- Closes a service opening at the shoulder end of a robot's upper arm, through which fitters reach screws and plugs.
- Datum: centre of a flat ledge sunk in the arm's skin. The recess is 166 mm across, and the opening inside the ledge 146 mm.
- On the ledge are six blind M3 threads, 4.3 mm deep, on a 156 mm circle, the first 30° from the crosswise axis.
- A foam gasket, 3 mm thick, covers the ledge and should be squeezed to 2 mm.
- The outer face must continue the arm's given skin surface. Above the ledge this stands about 20 mm high in the middle and toward the elbow, 10 mm at both sides, and 7 mm at the shoulder end.
- It sees knocks, coolant and brief immersion under 1 m of water (10 kPa).
- 200 a year; no budget for moulds.

A doubly curved lid in these numbers suits powder-printed PA12: the skin costs nothing extra, and no mould is needed. Paint seals the surface.

Roof and rim are 2.5 mm thick. The rim is 165.4 mm across, which leaves 0.3 mm all round in the recess, and it starts 2 mm above the ledge, where the squeezed gasket ends.

Foam cannot set its own squeeze. Six collars, 5.4 mm across and 2 mm long, therefore pass through it and stop on the ledge, which sets the squeeze as long as the collars hold. Round its 3.4 mm hole each has only 13.8 mm² of PA12, which yields near 45 MPa. A fully tightened M3 pulls about 2 kN, or 145 MPa, and would crush them. Fitters must therefore use a driver preset to 0.2 N m, which gives about 330 N, or 24 MPa.

Each screw has a 10 mm boss that runs into the rim. The head sits 4.5 mm above the ledge in a 6.3 mm well. An M3 × 8 then has 3.5 mm of thread, inside the 4.3 mm available, and its head stays below the skin even at the 7 mm end.

Water presses with 0.01 × π × 83² = 216 N, inward on to the gasket. How far the roof gives is to be tested.

CAD program (CadQuery, mm):

```python
"""Lower arm cap."""

import math
import cadquery as cq

SEAM_2 = 105  # from the crossing of two axes to the housing's face
GAP = 1
ROUND, UPPER_BACK = 0.552, 191
UPPER_ROWS = (
    (100, SEAM_2 + GAP, -100, SEAM_2 + GAP, 100, ROUND), (100, 108, -112, 124, 110, ROUND), (101, 111, -119, 160, 117, 0.58), (108, 114, -62, 192, 118, 0.62),
    (125, 115, 50, 192, 105, 0.66), (180, 115, 170, UPPER_BACK, 88, 0.66), (285, 113, 285, UPPER_BACK, 87, 0.66), (395, 110, 405, UPPER_BACK, 88, 0.66))
FIRST, LAST = 2, 5  # the sections between which the cap lies
CLEAR = {3: 3.4}
BUTTON_HEAD = {3: 5.7}  # ISO 7380
Z = cq.Vector(0, 0, 1)
LEDGE = 10
GASKET_SET = 2
COLLAR = 5.4
COVER_WALL, COVER_PLAY, COVER_SEAT = 2.5, 0.3, 4.5
HATCH_PLANE = cq.Plane((0, 171, 0), (0, 0, 1), (0, 1, 0))
HATCH_R, HATCH_SCREWS = 83, 6


def skin_section(rows, t, wall=0):
    """The section at t (a row's number, or between two) on the cubic spline that the rows steer, moved in by a wall."""
    if wall:
        before, (a, b, half, full), after = (skin_section(rows, t + step) for step in (-0.01, 0, 0.01))
        run_a, run_b = after[0] - before[0], after[1] - before[1]
        side = (run_a + run_b).cross(a - b).normalized()
        in_a, in_b = run_a.cross(side).normalized() * wall, side.cross(run_b).normalized() * wall
        ahead = (a - b).cross(side).normalized()
        slope = 2 * (after[2] - before[2]) / (run_a + run_b).dot(ahead)
        return a + in_a, b + in_b, half + slope * (in_a + in_b).dot(ahead) / 2 - wall * math.hypot(1, slope), full
    k = int(t)
    s = t - k
    weights = ((1 - s) ** 3, 3 * s ** 3 - 6 * s ** 2 + 4, 1 + 3 * s + 3 * s ** 2 - 3 * s ** 3, s ** 3)
    ax, ay, bx, by, half, full = (sum(w * v for w, v in zip(weights, column)) / 6 for column in zip(*rows[k - 1:k + 3]))
    return cq.Vector(ax, ay, 0), cq.Vector(bx, by, 0), half, full


def quarters(a, b, half, full):
    """A section's outline, as the poles of four curves."""
    middle, spokes = (a + b) * 0.5, [(a - b) * 0.5, Z * half, (b - a) * 0.5, Z * -half]
    return [(middle + u, middle + u + v * full, middle + v + u * full, middle + v) for u, v in zip(spokes, spokes[1:] + spokes[:1])]


def outline(sections, s):
    """The closed outline at s (0 to 1) on the cubic that runs through four sections."""
    w = ((1 - 3 * s) * (2 - 3 * s) * (1 - s) / 2, 9 * s * (2 - 3 * s) * (1 - s) / 2,
         9 * s * (3 * s - 1) * (1 - s) / 2, s * (3 * s - 1) * (3 * s - 2) / 2)
    edges = []
    for strip in zip(*sections):
        poles = [p * w[0] + q * w[1] + r * w[2] + e * w[3] for p, q, r, e in zip(*strip)]
        edges.append(cq.Edge.makeBezier(poles))
    return cq.Wire.assembleEdges(edges)


def flow(rows, wall=0):
    """A smooth body, symmetric about XY, lofted through sections that fan round its bends. With a wall: the room inside."""
    faces = []
    for k in range(FIRST, LAST):
        sections = [quarters(*skin_section(rows, k + third / 3, wall)) for third in range(4)]
        outlines = [outline(sections, i / 6) for i in range(7)]
        stretch = cq.Solid.makeLoft(outlines)
        faces.extend(face for face in stretch.Faces() if face.geomType() != "PLANE")
        if k == FIRST:
            faces.append(cq.Face.makeFromWires(outlines[0]))
        if k == LAST - 1:
            faces.append(cq.Face.makeFromWires(outlines[-1]))
    return cq.Solid.makeSolid(cq.Shell.makeShell(faces))


def cover_holes(z):
    """The places of the cover's screws, at a height."""
    return cq.Workplane("XY", origin=(0, 0, z)).polarArray(HATCH_R - LEDGE / 2, 180 / HATCH_SCREWS, 360, HATCH_SCREWS)


skin, room = (cq.Workplane(obj=flow(UPPER_ROWS, wall).moved(HATCH_PLANE.location.inverse)) for wall in (0, COVER_WALL))

hollow = (
    cq.Workplane("XY")
    .circle(HATCH_R - COVER_PLAY - COVER_WALL)
    .extrude(60)
    .cut(cover_holes(0).circle(LEDGE / 2).extrude(60))
    .intersect(room, clean=False)
)

lid = (
    cq.Workplane("XY", origin=(0, 0, GASKET_SET))
    .circle(HATCH_R - COVER_PLAY)
    .extrude(60)
    .intersect(skin, clean=False)
    .cut(hollow, clean=False)
    .union(cover_holes(0).circle(COLLAR / 2).extrude(GASKET_SET), clean=False)
    .cut(cover_holes(0).circle(CLEAR[3] / 2).extrude(COVER_SEAT), clean=False)
    .cut(cover_holes(COVER_SEAT).circle((BUTTON_HEAD[3] + 0.6) / 2).extrude(50), clean=False)
)

result = lid
```
